Two heavy copper busbars meet in the middle of a welding machine, and their inner ends need a hanger. Datum is the centre of the insulating block that holds them, on its rear face.

The block is 190 mm wide, 110 high and 20 thick, with four M8 threads at ±28 sideways and ±30 in height. Above it a 50 x 50 x 4 mm steel tube hangs down from the frame. Its end is 90 mm above the datum, its corners have 8 mm radius, and its rear face lies in the plane of the block's rear face.

The busbars, with what is clamped to them, put about 350 N on the block, 36 mm in front of your part's middle. They also jerk with each current pulse. The block must come off for service. Twelve a year.

Tube and block share one rear plane, so a flat plate can join them: welded to the tube, screwed to the block. It is S235, 12.7 mm thick and 90 mm wide. The 350 N at 36 mm makes 12.6 N m, under 7 MPa in bending even across the screw holes, so the jerks of the current have plenty in hand.

The plate overlaps the tube by 90 mm. Its upper end tapers to 30 mm, which lies on the 34 mm flat between the tube's rounded corners, so the seam can run round the tip. Below that the plate is wider than the tube and is welded along the tube's sides.

Four 9 mm clearance holes match the block's threads, with 12.5 mm of steel outside them. Laser cutting gives the outline; the holes are drilled.

CAD program (CadQuery, mm):

```python
"""Stem plate, drawn lying flat: the origin is the datum, x runs sideways, y is the height, and z points to the rear from the face that meets tube and block."""

import cadquery as cq

T13 = 12.7
CLEAR = {3: 3.4, 4: 4.5, 5: 5.5, 6: 6.6, 8: 9, 10: 11, 12: 13.5, 16: 17.5}

outline = [(-45, -60), (45, -60), (45, 130), (15, 180), (-15, 180), (-45, 130)]
t = T13

result = (
    cq.Workplane("XY")
    .polyline(outline)
    .close()
    .extrude(t)
    .cut(cq.Workplane("XY").rarray(56, 60, 2, 2).circle(CLEAR[8] / 2).extrude(t))
)
```
